- Carries one half of a track belt's width on a crawler wheel; 80 a year.
- Datum: wheel axis and mid-plane. The belt's inner face is a 0.2 mm steel band, 112 mm wide over both halves, running at 176 mm diameter.
- Inboard neighbour: a hoop of 171.9 mm outside diameter, reaching 5 mm from the mid-plane. Its 24 drive studs reach 2 mm from the mid-plane and stand up through the band.
- Outboard neighbour: a flat ring, 173.9 mm diameter and 2 mm thick, its outer face 60 mm from the mid-plane. It is pulled toward the hoop.
- Posts inside the wheel reach out to 82 mm radius. They end 58 mm from the mid-plane, where the ring is screwed down on them.
- The belt has a rubber guide rib beside the wheel. Its flank starts 60.4 mm from the mid-plane at 88 mm radius, and slopes away to 61.6 mm at 84 mm radius.
- Belt tension is about 265 N in each run; up to 177 N can come in through one lug.
- Concrete grit gets inside and must get out again.

The part is a thin drum held between two neighbours, so I start from 6061 tube and skim it inside and out in one chucking, which keeps both diameters concentric. It runs from 2 to 60 mm off the mid-plane: one end stops against the studs' sides, with 2.7 mm of its bore on the hoop.

The wall is 2 mm, from 176 to 172 mm diameter. At the mouth a step of 174 mm diameter, 1.8 mm deep, takes the ring, which keeps the rim round and clamps it endwise. A step 2 mm deep would lie level with the posts' ends, and posts that are 0.1 mm long would leave the rim 0.1 mm loose. At 1.8 mm the ring meets the rim 0.2 mm ahead of the posts, and its screws bend it down onto them. The ring's edge stands 0.2 mm proud, still 0.5 mm from the belt's rib. No screws are needed in the thin wall.

Grit leaves through 90 drilled windows of 14 mm, in three rows of 30. Each row is turned half a pitch from the next, which leaves webs of about 4.4 mm in every direction. Larger windows would let the thin band sag and bend over the webs. The rim is hard anodised black against wear.

The model, in CadQuery:

```python
"""Wheel rim. A length of tube; grit falls out through its windows."""

import cadquery as cq

WHEEL_R = 88
WHEEL_W = 120
STUD_T = 4
RIM_T = 2
RIM_WINDOW = 14
RIM_WINDOWS = 30
RIM_WINDOW_Z = (15, 31, 47)
RING_T = 2
RING_STEP = 1
RING_PINCH = 0.2  # the ring meets the rim so far ahead of the posts, and clamps it

RING_SEAT = WHEEL_W / 2 - RING_T + RING_PINCH
RIM_R = WHEEL_R - RIM_T
RING_SEAT_R = RIM_R + RING_STEP
RIM_PROFILE = [
    (WHEEL_R - 0.3, STUD_T / 2),
    (WHEEL_R, STUD_T / 2 + 0.3),
    (WHEEL_R, WHEEL_W / 2 - 0.3),
    (WHEEL_R - 0.3, WHEEL_W / 2),
    (RING_SEAT_R + 0.3, WHEEL_W / 2),
    (RING_SEAT_R, WHEEL_W / 2 - 0.3),
    (RING_SEAT_R, RING_SEAT),
    (RIM_R, RING_SEAT),
    (RIM_R, STUD_T / 2 + 0.3),
    (RIM_R + 0.3, STUD_T / 2),
]

rim = cq.Workplane("XZ").polyline(RIM_PROFILE).close().revolve(360, (0, 0, 0), (0, 1, 0))

windows = []
for row, z in enumerate(RIM_WINDOW_Z):
    window = (
        cq.Workplane("YZ", origin=(WHEEL_R - 2 * RIM_T, 0, z))
        .circle(RIM_WINDOW / 2)
        .extrude(2 * RIM_T + 0.5)
    )
    start = (row + 0.5) * 180 / RIM_WINDOWS
    for k in range(RIM_WINDOWS):
        windows.append(window.rotate((0, 0, 0), (0, 0, 1), start + k * 360 / RIM_WINDOWS).val())

result = rim.cut(cq.Compound.makeCompound(windows))
```
